Design the piece that holds a landing leg under the open end of a multicopter's boom. Datum: centre of the boom's mouth, x outward along the boom, z up.

- Boom: 30 × 40 mm outside, corners cut by 8 mm. A 3 mm slit in its top lets it close on a spigot inside; the piece must not hinder that.
- M5 screws enter both sides of the boom at x = −9, z = 3. A second pair has washers that reach to x = −44; stay clear of them.
- Leg: 25 mm tube. Its axis passes through (−21, 0, −31) and leans 18° from upright, down and outward, in a plane turned 17° from x toward +y. The foot is 471 mm down the leg from that point.
- Landing load: 175 N upward at the foot.
- The leg must be replaceable with a hex key.
- Two per craft, 200 a year.

A landing bends the leg at its socket with 175 × sin 18° × 447 mm = 24 N m. That calls for metal round both tubes, so I mill the block from aluminium 6061-T6, first along the boom and then along the leg.

The upper part is a sleeve with walls of at least 2.9 mm, bonded round the boom with a 0.1 mm gap. It is 43 mm long and ends just before the washers. A 3 mm slit in its top lies over the boom's own, so block and boom close together when the M5 screws are tightened.

The leg enters a 25.05 mm bore, 28 mm deep, in a 31 mm boss. About 3 mm of metal remains between the end of this bore and the boom. A 1.5 mm saw slit and one M4 screw through an ear clamp the leg. The ear has a clearance hole in one half and the thread in the other, so no nut is needed.

CAD program (CadQuery, mm):

```python
"""Leg block A, built in the leg's frame: the origin is the brief's point (-21, 0, -31), and z runs up the leg.

BOOM_X, JOINT_SCREW_X and LEG_X count along the boom from a point 82 outward of its mouth.
"""

import math
import cadquery as cq

BOND, SLIDE, LEAD_IN = 0.1, 0.05, 0.5           # glue line, sliding play on the diameter, chamfer
CLEAR = {2: 2.4, 2.5: 2.9, 3: 3.4, 4: 4.5, 5: 5.5}
BOOM_SECTION = (30, 40, 8, 5.5)
BOOM_X = (-282, -82)
KEYWAY_W = 3
JOINT_SCREW_X, JOINT_SCREW_Z = (-91, -131), 3   # two M5 a side draw the slit boom onto the spigot: they hold 68 N m, full thrust makes 46
LEG_BLOCK_L, LEG_BLOCK_WALL, LEG_X, LEG_DROP = 43, 3, -103, 31
LEG_SPLAY, LEG_SWING = 18, 17                   # from upright; from the boom toward the side
LEG_D = 25
LEG_BOSS_D = 31
LEG_BOSS_L = 24
LEG_SEAT = 4
EAR_X, EAR_Z, EAR_W, EAR_H = 20, -18.5, 14, 11
SLIT, SLIT_SAW, SLIT_X, SLIT_ROOT = 1.5, 63, -19, 4     # the slit ends in the saw's arc


def both_sides(half):
    return [*half, *((-x, y) for x, y in reversed(half))]


def outline(points):
    """A face inside these corners."""
    return cq.Sketch().polygon([*points, points[0]])


def octagon(section, grow=0):
    w, h, cut, r = section[0] / 2 + grow, section[1] / 2 + grow, section[2] + grow * (2 - math.sqrt(2)), section[3] + grow
    return outline(both_sides([(w - cut, -h), (w, cut - h), (w, h - cut), (w - cut, h)])).vertices().fillet(r)


def boom_place(hand):
    """The boom's frame, seen from the leg's: z runs up the leg, and the clamp's ear lies toward -x."""
    return (
        cq.Location((0, 0, 0), (0, 1, 0), LEG_SPLAY)
        * cq.Location((0, 0, 0), (0, 0, 1), -hand * LEG_SWING)
        * cq.Location((-LEG_X, 0, LEG_DROP))
    )


hand = 1

on_boom = boom_place(hand)
end = cq.Plane(on_boom * cq.Location(cq.Plane.named("YZ", (BOOM_X[1], 0, 0))))
half, top = BOOM_SECTION[0] / 2 + LEG_BLOCK_WALL, BOOM_SECTION[1] / 2 + LEG_BLOCK_WALL
r = LEG_BOSS_D / 2

sleeve = (
    cq.Workplane(end)
    .placeSketch(outline(both_sides([(half, -50), (half, top - 8), (half - 8, top)])).vertices("not <Y").fillet(6))
    .extrude(-LEG_BLOCK_L)
    .intersect(cq.Workplane("XY").box(300, 300, 150, centered=(True, True, False)))
)

ear_l = EAR_X + EAR_H / 2
socket = (
    cq.Workplane("XY")
    .circle(r)
    .extrude(-LEG_BOSS_L)
    .union(cq.Workplane("XY").center(-ear_l / 2, 0).rect(ear_l, EAR_W).extrude(-LEG_BOSS_L))
    .edges("|Z")
    .edges(cq.selectors.BoxSelector((-r, -r, -LEG_BOSS_L), (0, r, 0)))
    .fillet(5.2)
)

above_ear = (
    cq.Workplane("XZ")
    .placeSketch(
        outline([(-40, EAR_Z + EAR_H / 2), (-r, EAR_Z + EAR_H / 2), (-r, 9), (-40, 17)]).vertices(">X").fillet(4.2)
    )
    .extrude(40, both=True)
)

boom = cq.Workplane(end).placeSketch(octagon(BOOM_SECTION, BOND)).extrude(-LEG_BLOCK_L)
keyway = (
    cq.Workplane(end)
    .polyline(both_sides([(KEYWAY_W / 2, 0), (KEYWAY_W / 2, top + 1)]))
    .close()
    .extrude(-LEG_BLOCK_L)
)
joint_screw = (
    cq.Workplane(cq.Plane(end.toWorldCoords((half, JOINT_SCREW_Z, JOINT_SCREW_X[0] - BOOM_X[1])), end.zDir, end.xDir))
    .circle(CLEAR[5] / 2)
    .extrude(-2 * half)
)

bore_r = (LEG_D + SLIDE) / 2
leg = (
    cq.Workplane("XZ")
    .polyline([
        (0, -LEG_BOSS_L),
        (bore_r + LEAD_IN, -LEG_BOSS_L),
        (bore_r, -LEG_BOSS_L + LEAD_IN),
        (bore_r, LEG_SEAT),
        (0, LEG_SEAT),
    ])
    .close()
    .revolve(360, (0, 0), (0, 1))
)

slit = (
    cq.Workplane("XZ", origin=(SLIT_X, 0, -SLIT_ROOT - SLIT_SAW / 2))
    .circle(SLIT_SAW / 2)
    .extrude(SLIT / 2, both=True)
)
ear = cq.Workplane("XZ", origin=(-EAR_X, 0, EAR_Z))

result = (
    sleeve.union(socket)
    .cut(above_ear)
    .cut(boom)
    .cut(keyway)
    .cut(joint_screw)
    .cut(leg)
    .cut(slit)
    .cut(ear.circle(CLEAR[4] / 2).extrude(-EAR_W))
    .cut(ear.circle(4 / 2).extrude(EAR_W))
)
```
